The free hand of a toy robot hangs at the end of a hollow arm, where it gets knocked, pulled and chewed. It should look like a half-open hand with a thumb.

Datum: shoulder axis, z up, x outward from the arm's seam.
- The arm ends at z −94, 14 mm across in x and 18.6 mm in y.
- A slot in that end, 8.2 mm in y by 2.6 mm in x and centred on the seam, leads inside. There a 2.8 mm pin crosses along x at z −87.5.
- The hand must not turn in the arm.
- A 15 N push outward at the fingertips must not tear it off.
- No hard points or thin hard edges.
- 100,000 a year.

A hand that is knocked should give, so I mould it in soft PVC. It also gets chewed, and common soft PVC holds far more phthalate plasticiser than the 0.1% allowed in toys, so I specify a phthalate-free toy grade, softened with DINCH instead. A flat tab, 8 × 2.4 mm, fills the arm's slot and stops the hand from turning. A 3 mm hole in it takes the pin, with 2.1 mm of material above.

Pushed outward at the fingertips, 36 mm below the wrist, the hand levers on its outer edge, 7.5 mm from the tab. The tab is then pulled with 15 × 36 / 7.5 = 72 N. Beside the hole 5 × 2.4 = 12 mm² remains, so about 6 MPa. That is within soft PVC, though a pull test should confirm it.

The palm is hollowed from the body side, which avoids a thick lump that would cool slowly and sink. The hollow runs in x while the mould opens front to back, so it needs a slide. The same slide forms the pin's hole. The thumb stands out from the front and draws with the main halves.

CAD program (CadQuery, mm):

```python
"""Left hand, moulded in soft PVC of a phthalate-free toy grade."""

import math
import cadquery as cq

SKIN_DRAFT = 2.0
WRIST_Z, WRIST_PEG_Z, WRIST_HOLE_D, WRIST_TAB = -94.2, -87.5, 3, (8, 2.4)  # tab
HAND = ((-130, -5.5, -3.2, -5, 5, 2.4), (-127, -4.6, 0.6, -8, 8, 2.6), (-118, 0, 6.8, -10.5, 10.5, 2.8), (-111, 1.2, 10.3, -11.5, 11.5, 2.8),
        (-105, 0, 11.3, -11.5, 11.5, 2.6), (-99, -3.5, 9, -10.5, 10.5, 2.4), (WRIST_Z, -5.5, 7.5, -8.7, 8.7, 2.4))
THUMB = ((-111.5, -2.8, 0, -10, 1, 3.6), (-109, -3.8, 1.4, -12, 1, 4), (-103, -5, 3.4, -12.6, 1, 4), (-95.8, -4.4, 3.5, -9.3, 1, 3.4))


def tan(angle):
    return math.tan(math.radians(angle))


def stride(a, b):
    """Distance between two rows, by height and by the side that moves most."""
    return math.hypot(b[0] - a[0], max(abs(v - u) for u, v in zip(a[1:5], b[1:5])))


def running(lengths):
    """Running total of the lengths, from 0."""
    total = [0]
    for length in lengths:
        total.append(total[-1] + length)
    return total


def between(stations, items, s):
    """The item at station s, on straight lines between the given ones."""
    last = len(stations) - 1
    k = next((k for k in range(1, last) if stations[k] > s), last)
    t = (s - stations[k - 1]) / (stations[k] - stations[k - 1])
    return [a + (b - a) * t for a, b in zip(items[k - 1], items[k])]


def fine_rows(rows, count=400):
    """Rows at small even steps, on curves that pass through the given rows and never overshoot them."""
    steps = [stride(a, b) for a, b in zip(rows, rows[1:])]
    rates = [[(v - u) / h for u, v in zip(a, b)] for a, b, h in zip(rows, rows[1:], steps)]
    slopes = [rates[0], *([2 * p * q / (p + q) if p * q > 0 else 0 for p, q in zip(a, b)] for a, b in zip(rates, rates[1:])), rates[-1]]
    starts, out = running(steps), []
    for i in range(count + 1):
        s = starts[-1] * i / count
        k = max(k for k in range(len(steps)) if starts[k] <= s)
        t, h = (s - starts[k]) / steps[k], steps[k]
        out.append([(1 + 2 * t) * (1 - t) ** 2 * a + t * (1 - t) ** 2 * h * p + t * t * (3 - 2 * t) * b + t * t * (t - 1) * h * q
                    for a, b, p, q in zip(rows[k], rows[k + 1], slopes[k], slopes[k + 1])])
    return out


def section(row, side, lean, shear, below):
    """Half a rounded section, leaning in from the seam and carried on below it."""
    z, x0, x1, y0, y1, power = row
    middle, half, high = (x0 + x1) / 2, (x1 - x0) / 2, abs(y1 if side > 0 else y0)
    lean = min(lean, 0.5 * half / high)
    turns = [k * math.pi / 400 for k in range(1, 400)]
    rises = [math.sin(t) ** (2 / power) * high for t in turns]
    outline = [(half + lean * below, -below), *(((half - lean * h) * math.copysign(abs(math.cos(t)) ** (2 / power), math.cos(t)), h)
                                                for t, h in zip(turns, rises)), (-half - lean * below, -below)]
    fine = [(middle + u, side * h, z + shear * h) for u, h in outline]
    run = running(math.dist(a, b) for a, b in zip(fine, fine[1:]))
    points = [fine[0], *(between(run, fine, run[-1] * k / 16) for k in range(1, 16)), fine[-1]]
    ways = [cq.Vector(-lean, side * way, shear * way).normalized() * (run[-1] / 16) for way in (1, -1)]
    return cq.Edge.makeSpline([cq.Vector(*p) for p in points], tangents=ways, parameters=list(range(17)), scale=False)


def skin(form, side):
    """One half of a body (side 0: all of it)."""
    low, high = form[0][0], form[-1][0]
    curve = fine_rows(form)
    heights = [r[0] for r in curve]
    fine = [between(heights, curve, low + (high - low) * (1 - math.cos(k * math.pi / 240)) / 2) for k in range(241)]
    run = running(stride(a, b) for a, b in zip(fine, fine[1:]))
    count = min(max(round(run[-1] / 4.5), 12), 36)
    wires = []
    for i in range(count + 1):
        row = between(run, fine, run[-1] * i / count)
        if side:
            shear = tan(1.5) * (1 - 2 * (row[0] - low) / (high - low))
            arch = section(row, side, tan(SKIN_DRAFT), shear, 1.0)
            edges = [arch, cq.Edge.makeLine(arch.endPoint(), arch.startPoint())]
        else:
            edges = [section(row, s, tan(SKIN_DRAFT), 0, 0) for s in (1, -1)]
        wires.append(cq.Wire.assembleEdges(edges))
    return cq.Workplane(obj=cq.Solid.makeLoft(wires))


def palm_hollow():
    middle = (0, 1, -108.5)
    inner = (
        cq.Workplane("YZ", origin=middle)
        .placeSketch(cq.Sketch().rect(14.6, 20).vertices().fillet(6))
        .extrude(7, taper=25)
    )
    outer = (
        cq.Workplane("ZY", origin=middle)
        .placeSketch(cq.Sketch().rect(20, 14.6).vertices().fillet(6))
        .extrude(40, taper=-1)
    )
    return inner.union(outer)


w, t = WRIST_TAB

beyond_seam = cq.Workplane("XY").box(400, 100, 600, centered=(True, False, True))
thumb = skin(THUMB, -1).cut(beyond_seam)

wrist_end = (
    cq.Workplane("YZ")
    .polyline([(0, WRIST_Z - 0.05), (15, WRIST_Z - 0.3), (15, WRIST_Z + 1), (-15, WRIST_Z + 1), (-15, WRIST_Z - 0.3)])
    .close()
    .extrude(15, both=True)
)

# tab that the wrist pins
tab_low, tab_high = WRIST_Z - 0.6, WRIST_PEG_Z + 3.6
tab = (
    cq.Workplane("XZ", origin=(0, 0, (tab_low + tab_high) / 2))
    .rect(t, tab_high - tab_low)
    .extrude(w / 2, taper=1)
    .mirror("XZ", union=True)
)
pin_hole = cq.Workplane("YZ", origin=(-t, 0, WRIST_PEG_Z)).circle(WRIST_HOLE_D / 2).extrude(2 * t)

result = (
    skin(HAND, 0)
    .union(thumb)
    .cut(palm_hollow())
    .cut(wrist_end)
    .union(tab)
    .cut(pin_hole)
)
```
